- Needed: 1,500 a year, to close the rear of a robot joint over its drive board, indoors.
- Datum: the housing's rear face, z = 0, rear positive; angles about the axis. Nothing may pass z = 12.
- Housing: 55 mm outside, lip 46.57 x 1.2 mm, four M1.6 threads on a 50 mm circle from 60°, a 2 mm dowel 2.5 mm proud on a 50.6 mm circle at 270°.
- Power transistors: tops at z = 4.5, to be cooled through soft pads 2 mm thick, pressed to 1.5. The motor's socket reaches z = 5.6.
- Turning cable tube: 9 mm bore, ends at z = 5.2.
- Supply leads: at 16 to 17.8 mm radius, from -40° to -7°. Their 6.5 mm round plug must pass through.
- Bus socket: 2.9 x 6 mm, at 16.9 mm radius and -78°, top at z = 7.85, plugged from behind.
- Two lamps: 20.3 mm radius at 155°, 17.7 mm at 218°.

The pads settle the depth. Pressed to 1.5 mm on transistors that end at z = 4.5, they put the inner face at 6 mm. With a 2 mm wall the cover is 8 mm long, and its inner face clears the motor's socket by 0.4 mm. Aluminium 6061 spreads the transistors' heat; the cover is turned from bar, milled and anodised.

A 9.5 mm opening continues the cable tube without touching it. The supply window is 5.5 mm wide along the leads. At one end it widens to 7.9 mm over 22 degrees, just enough for the 6.5 mm plug. The bus socket has a window of its own, and at least 1.5 mm of wall remains between the two. Pinholes of 1.2 mm show the lamps.

A 46.6 mm bore fits over the housing's lip, and the dowel sets the angle, so that the windows meet their sockets. The M1.6 screw heads end 0.2 mm below the rear face.

The model, in CadQuery:

```python
"""Rear cover."""

import math
import cadquery as cq

BODY_D = 55
COVER_L = 8
EDGE, LEAD = 0.2, 0.3  # broken edges, lead-in chamfers
SLIP = 0.03  # play of the dowel, added to its hole in the cover
CLEARANCE = {1.6: 1.8, 2: 2.2, 2.5: 2.9, 3: 3.4}
MOUTH, MOUTH_ANGLE = 0.2, 60  # chamfer on a tapped or reamed hole
MOUTH_DEPTH = MOUTH / math.tan(math.radians(MOUTH_ANGLE / 2))
DRILL_POINT = 140
DOWEL_D = 2
DOWEL_L = 6
DOWEL_IN = 3.5
DOWEL_FREE = DOWEL_D + SLIP
DOWEL_FREE_DEPTH = DOWEL_L - DOWEL_IN + 0.5
REAM_STOCK, REAM_RUNOUT = 0.2, 0.6
COVER_PCD = 50
COVER_M = 1.6
COVER_ANGLES = range(60, 360, 90)
COVER_SINK_D, COVER_SINK = 3.2, 1.8
COVER_DOWEL_PCD, COVER_DOWEL_ANGLE = 50.6, 270
CAVITY_D = 45
LIP_D, LIP_L = 46.6, 1.2
COVER_WALL, OPENING_D, WINDOW_CORNER = 2, 9.5, 0.9
SUPPLY_WINDOW = (13.1, 18.6, -58, -12)  # radii, then angles
SUPPLY_BAY = (13.1, 21, -19, 3)
BUS_WINDOW = (14.6, 19.2, -92, -64)
PINHOLE_D, PINHOLES = 1.2, ((20.3, 155), (17.7, 218))  # radius, angle
REAR_COVER = [
    (BODY_D, 0, EDGE), (BODY_D, COVER_L, EDGE), (OPENING_D, COVER_L, EDGE), (OPENING_D, COVER_L - COVER_WALL, EDGE),
    (CAVITY_D, COVER_L - COVER_WALL), (CAVITY_D, LIP_L + EDGE), (LIP_D, LIP_L + EDGE), (LIP_D, 0, LEAD)]


def polar(radius, angle):
    return radius * math.cos(math.radians(angle)), radius * math.sin(math.radians(angle))


def corners(outline):
    """An outline's corners as (radius, z), with the chamfers cut."""
    plain, points = [cq.Vector(row[0] / 2, row[1]) for row in outline], []
    for k, (row, p) in enumerate(zip(outline, plain)):
        beside = (plain[k - 1], plain[(k + 1) % len(plain)])
        points += [p + (q - p).normalized() * row[2] for q in beside] if len(row) > 2 else [p]
    return [(p.x, p.y) for p in points]


def turned(outline):
    return cq.Workplane("XZ").polyline(corners(outline)).close().revolve(360, (0, 0), (0, 1))


def point_length(d):
    return d / 2 / math.tan(math.radians(DRILL_POINT / 2))


def blind_hole(d, drill, depth, drill_depth):
    """A tapped or reamed hole above z = 0, with its chamfer and the drill's point."""
    return turned([
        (0, 0), (d + 2 * MOUTH, 0), (d, MOUTH_DEPTH), (d, depth), (drill, depth), (drill, drill_depth),
        (0, drill_depth + point_length(drill))])


def dowel_hole(d, depth):
    return blind_hole(d, DOWEL_D - REAM_STOCK, depth, depth + REAM_RUNOUT)


def sector(r0, r1, a0, a1):
    middle = (a0 + a1) / 2
    return (
        cq.Workplane("XY")
        .moveTo(*polar(r0, a0))
        .lineTo(*polar(r1, a0))
        .threePointArc(polar(r1, middle), polar(r1, a1))
        .lineTo(*polar(r0, a1))
        .threePointArc(polar(r0, middle), polar(r0, a0))
        .close()
        .extrude(COVER_L)
    )


supply_window = sector(*SUPPLY_WINDOW).union(sector(*SUPPLY_BAY)).edges("|Z").fillet(WINDOW_CORNER)
bus_window = sector(*BUS_WINDOW).edges("|Z").fillet(WINDOW_CORNER)
rear = cq.Workplane("XY", origin=(0, 0, COVER_L))

result = (
    turned(REAR_COVER)
    .cut(supply_window)
    .cut(bus_window)
    .copyWorkplane(rear)
    .pushPoints([polar(COVER_PCD / 2, a) for a in COVER_ANGLES])
    .cboreHole(CLEARANCE[COVER_M], COVER_SINK_D, COVER_SINK)
    .copyWorkplane(rear)
    .pushPoints([polar(*p) for p in PINHOLES])
    .hole(PINHOLE_D)
    .cut(dowel_hole(DOWEL_FREE, DOWEL_FREE_DEPTH).translate((*polar(COVER_DOWEL_PCD / 2, COVER_DOWEL_ANGLE), 0)))
)
```
